Needed: 600 belt rollers a year, four to a robot. They sit in pairs at both ends of a moving arm stage and turn a toothed belt through 90 degrees each, teeth outward. The rollers must keep the belt on track, since nothing else does.

Room and neighbours:
- belt 30 wide, 5 mm pitch, with a solid band 1.5 thick under the teeth; its back may be bent over 50 mm or more
- side cheeks with 38 between their faces
- the next roller's axis 55.6 away
- an end plate 28 from the axis at the closest setting
- two 6002 bearings, 15 x 32 x 9, on a fixed axle, with 10 between their inner rings

The belt pulls up to 1,190 N, so a roller carries 1,680 N.

Two limits close in on the diameter. The belt needs at least 50 on its back, and the next roller is only 55.6 away. I make the tread 50 and the flanges 54. That leaves 1.6 mm between neighbouring flanges and 1 mm to the end plate.

The flanges stand 2 mm above the tread, so they reach past the belt's 1.5 mm band and guide it. They are 1.5 thick. With a tread of 32 the roller is 35 wide, which leaves 1.5 mm to each cheek.

It is turned from 6061 bar, flanges included, so no ring has to be pressed on. Each bearing takes 840 N in a seat of 31.98, a light press. A rib 10 wide with a 28 mm bore sets the outer rings as far apart as the inner ones. The metal under the tread is 9 mm thick.

CAD program (FreeCAD, mm):

```python
"""Roller."""

import FreeCAD as App
import Part
from FreeCAD import Vector

ROLLER_BEARING = dict(bore=15, d=32, w=9, inner=20.4, spacer=19.8, rib=28)  # 6002
HOUSING_FIT = -0.02
IDLER_W = 32
IDLER_LIP = 2
ROLLER_D, ROLLER_FLANGE_D, ROLLER_FLANGE_T = 50, 54, 1.5  # between the cheeks; a tread of 50 is the least that high-flex cords take on a 5M belt's back


def wheel(bearing, *rim):
    """A roller for a belt's back, held by its rib between two bearings; rim: its corners from one end to the tread."""
    bore, seat, end = (bearing["d"] + HOUSING_FIT) / 2, IDLER_LIP + bearing["w"], rim[0][1]
    half = [(bearing["rib"] / 2, seat), (bore, seat), (bore, end + 0.5), (bore + 0.5, end), *rim]
    corners = half + [(x, IDLER_W - z) for x, z in half[::-1]]
    points = [Vector(x, 0, z) for x, z in corners]
    profile = Part.Face(Part.makePolygon(points + points[:1]))
    return profile.revolve(Vector(0, 0, 0), Vector(0, 0, 1), 360)


result = wheel(ROLLER_BEARING, (ROLLER_FLANGE_D / 2, -ROLLER_FLANGE_T), (ROLLER_FLANGE_D / 2, 0), (ROLLER_D / 2, 0))
Part.show(result)
```
